- Foot of a bench-top robot arm: carries its fixed column and is screwed to the bench from above with M6 or M8 screws.
- Datum: column axis at bench level; the front is −y.
- On top lies a disc 278 mm across. The column's 70 mm pilot reaches 2 mm below the disc.
- Eight M5 column screws on a 132 mm circle, the first 17° from −y toward +x. They thread into a ring 190 mm across and 8 mm thick, welded under the top.
- Two 6 mm dowels at (0, ±85) place that ring.
- An M8 screw passes up at (−85, 0); its head stands 8 mm below the ring.
- Loads at peak: 260 N m tilting, 93 N m twisting.
- Footprint within a 350 mm square. Dry room.
- 300 a year.

The pan needs a flat top, height under it for ring and screw head, and flanges that a key can reach. One 3 mm S235 blank, laser cut and folded, gives all three without a casting pattern; paint protects it.

The top is 252 mm square and 38 mm high, which leaves 19 mm under the M8 head. Flanges turn outward to 312 mm. Their M6 holes lie 143 mm from the centre, 4 mm outside the disc's rim, so a key passes down beside it. Slots of 15 × 9 mm at ±85 mm take M8.

If one M6 screw took all the tilt, it would pull 260 / 0.3 = 870 N, 17 mm from the wall. Spread over 50 mm of flange that is about 200 MPa, under the steel's 235.

The corners are relieved and left open, so the four sides fold without welding. The column's holes are 6.6 mm for M5 and the dowels' 6.3 mm, so the ring's own holes decide the position.

CAD program (FreeCAD, mm):

```python
"""Base pan."""

import math
import FreeCAD as App
import Part
from FreeCAD import Vector

BASE_FRONT = -90
CLEAR = {3: 3.4, 4: 4.5, 5: 5.5, 6: 6.6, 8: 9}
PAN_HALF, PAN_HEIGHT, PAN_SHEET, PAN_BEND, PAN_BRIM, PAN_WALL_HALF, PAN_CORNER = 126, 38, 3, 3, 156, 122.5, 6
TABLE_SCREW_AT, PAN_SLOT_AT, PAN_SLOT = 143, 85, (15, 9)  # holes for M6, slots for M8
PAN_BORE = 70.5
RING_DOWELS = [(0, 85), (0, -85)]
PAN_DOWEL_HOLE = 6.3
PEDESTAL_PCD = 132
PEDESTAL_SCREWS = 8
PEDESTAL_CLOCK = 17
STOP_RADIUS = 85
LUG_ANGLE = 90
BOTH = (1, -1)


def polar(radius, angle):
    return radius * math.cos(math.radians(angle)), radius * math.sin(math.radians(angle))


def circle_of(d, count, start=0):
    return [polar(d / 2, start + k * 360 / count) for k in range(count)]


PEDESTAL_HOLES = circle_of(PEDESTAL_PCD, PEDESTAL_SCREWS, BASE_FRONT + PEDESTAL_CLOCK)
POST_AT = polar(STOP_RADIUS, BASE_FRONT + LUG_ANGLE + 180)


def bend(x, z, radius, start, end):
    """Arc in the XZ plane about (x, z)."""
    points = []
    for angle in (start, (start + end) / 2, end):
        dx, dz = polar(radius, angle)
        points.append(Vector(x + dx, 0, z + dz))
    return Part.Arc(*points).toShape()


def pan_section():
    """Section of the bent sheet, from the pan's centre down one wall to the flange's edge."""
    outer = PAN_BEND + PAN_SHEET
    top_x, top_z = PAN_HALF - outer, PAN_HEIGHT - outer
    low_x, low_z = PAN_HALF + PAN_BEND, outer
    inside = PAN_HALF - PAN_SHEET

    def line(x1, z1, x2, z2):
        return Part.LineSegment(Vector(x1, 0, z1), Vector(x2, 0, z2)).toShape()

    return Part.Face(Part.Wire([
        line(0, PAN_HEIGHT, top_x, PAN_HEIGHT),
        bend(top_x, top_z, outer, 90, 0),
        line(PAN_HALF, top_z, PAN_HALF, low_z),
        bend(low_x, low_z, PAN_BEND, 180, 270),
        line(low_x, PAN_SHEET, PAN_BRIM, PAN_SHEET),
        line(PAN_BRIM, PAN_SHEET, PAN_BRIM, 0),
        line(PAN_BRIM, 0, low_x, 0),
        bend(low_x, low_z, outer, 270, 180),
        line(inside, low_z, inside, top_z),
        bend(top_x, top_z, PAN_BEND, 0, 90),
        line(top_x, PAN_HEIGHT - PAN_SHEET, 0, PAN_HEIGHT - PAN_SHEET),
        line(0, PAN_HEIGHT - PAN_SHEET, 0, PAN_HEIGHT),
    ]))


def slot(x, y, length, width, height):
    """Upright slot along y, centred on (x, y), from z = 0."""
    r, h = width / 2, (length - width) / 2
    a, b = Vector(x + r, y - h, 0), Vector(x + r, y + h, 0)
    c, d = Vector(x - r, y + h, 0), Vector(x - r, y - h, 0)
    wire = Part.Wire([
        Part.LineSegment(a, b).toShape(),
        Part.Arc(b, Vector(x, y + h + r, 0), c).toShape(),
        Part.LineSegment(c, d).toShape(),
        Part.Arc(d, Vector(x, y - h - r, 0), a).toShape(),
    ])
    return Part.Face(wire).extrude(Vector(0, 0, height))


def make_base_pan():
    top_half = PAN_HALF - PAN_SHEET - PAN_BEND
    section = pan_section().translated(Vector(0, -PAN_WALL_HALF, 0))
    side = section.extrude(Vector(0, 2 * PAN_WALL_HALF, 0))
    corners = [e for e in side.Edges
               if e.CenterOfMass.x > PAN_BRIM - 0.01 and abs(e.CenterOfMass.y) > PAN_WALL_HALF - 0.01]
    side = side.makeFillet(PAN_CORNER, corners)

    cuts = []
    relief = PAN_SHEET + PAN_BEND
    for s in BOTH:  # corner reliefs
        y = s * (top_half + PAN_BEND) - PAN_BEND
        cuts.append(Part.makeBox(2 * PAN_HALF, 2 * PAN_BEND, 2 * relief, Vector(0, y, PAN_HEIGHT - relief)))
    cuts.append(Part.makeCylinder(CLEAR[6] / 2, PAN_SHEET, Vector(TABLE_SCREW_AT, 0, 0)))
    for s in BOTH:
        cuts.append(slot(TABLE_SCREW_AT, s * PAN_SLOT_AT, *PAN_SLOT, PAN_SHEET))
    side = side.cut(cuts)

    sides = [side.rotated(Vector(0, 0, 0), Vector(0, 0, 1), k * 90) for k in range(4)]
    pan = sides[0].multiFuse(sides[1:]).removeSplitter()

    holes = [((0, 0), PAN_BORE)]
    holes += [(at, CLEAR[6]) for at in PEDESTAL_HOLES]
    holes.append((POST_AT, CLEAR[8]))
    holes += [(at, PAN_DOWEL_HOLE) for at in RING_DOWELS]
    drills = [Part.makeCylinder(d / 2, PAN_HEIGHT + 2, Vector(x, y, -1)) for (x, y), d in holes]
    return pan.cut(drills).removeSplitter()


result = make_base_pan()
Part.show(result)
```
